Two lenses sit one above the other in a titanium cell behind a telescope's main mirror. A part is needed to keep them apart.

- The gap between the lenses' facing rims is 30 mm.
- Both lenses are fused silica, 56 mm in diameter and 8 mm thick. The cell's bore is 56.2 mm.
- Light uses the middle 48 mm; outside that, both faces are flat.
- A threaded ring presses on the upper lens, so the part carries its force.
- The clamping must not change as the telescope warms or cools by 30 K.
- One per satellite, twelve a year.

The clamping condition picks the material. A spacer of the cell's own titanium grows with the cell, so its 30 mm neither loosens nor tightens the stack. The gap itself changes by only 0.26 µm a kelvin.

The lenses are another matter. Their 16 mm of fused silica grows 0.13 µm a kelvin less than the titanium round it, so 30 K of warming slackens the stack by up to 4 µm. Between such stiff parts, that can take away the ring's whole force, so the spacer alone can't meet the clamping condition. The ring's designer is therefore asked for a washer between the ring and the upper lens: 55 x 50 x 1 mm, squeezed by 0.2 mm, and of low-outgassing silicone, since ordinary grades can fog the lenses in vacuum. The ring then sits 0.8 mm higher, and the spacer keeps its 30 mm. The 4 µm, and some 9 µm of the washer's own growth, then change its squeeze by under a tenth.

It is a plain tube with one small hole, turned from thick tube and parted off at 30 mm, with both ends square so that the lenses lie parallel. The outside is 56 mm, like the lenses, and so has 0.1 mm all round in the cell. The bore is 51 mm. That keeps the edge 1.5 mm outside the used light and leaves a wall of 2.5 mm, which bears wholly on the flat rims of both lenses.

The hole is a vent. Without one, the air shut in between the lenses pushes them apart in orbit with about 200 N until it has leaked away. It is 2 mm wide, goes through one side of the wall at mid-length, and opens into the 0.1 mm round the spacer. From there the air needs a way out of the cell, so the cell's designer is asked for another 2 mm hole at the same height. The spacer is fitted with its own hole a quarter turn from that one, so that no light comes straight through.

The model, in FreeCAD:

```python
"""Lens spacer."""

import FreeCAD as App
import Part
from FreeCAD import Vector

LENS_D = 56
LENS_T = 8
LENS_SEATS = (10, 48)
VENT_D = 2  # lets out the air between the lenses


def sleeve(outer, inner, z0, z1):
    """A plain ring."""
    body = Part.makeCylinder(outer / 2, z1 - z0, Vector(0, 0, z0))
    bore = Part.makeCylinder(inner / 2, z1 - z0, Vector(0, 0, z0))
    return body.cut(bore)


def make_lens_spacer():
    length = LENS_SEATS[1] - LENS_SEATS[0] - LENS_T
    part = sleeve(LENS_D, 51, 0, length)
    vent = Part.makeCylinder(VENT_D / 2, 10, Vector(-LENS_D / 2 - 5, 0, length / 2), Vector(1, 0, 0))
    return part.cut(vent)  # through one side only


result = make_lens_spacer()
Part.show(result)
```
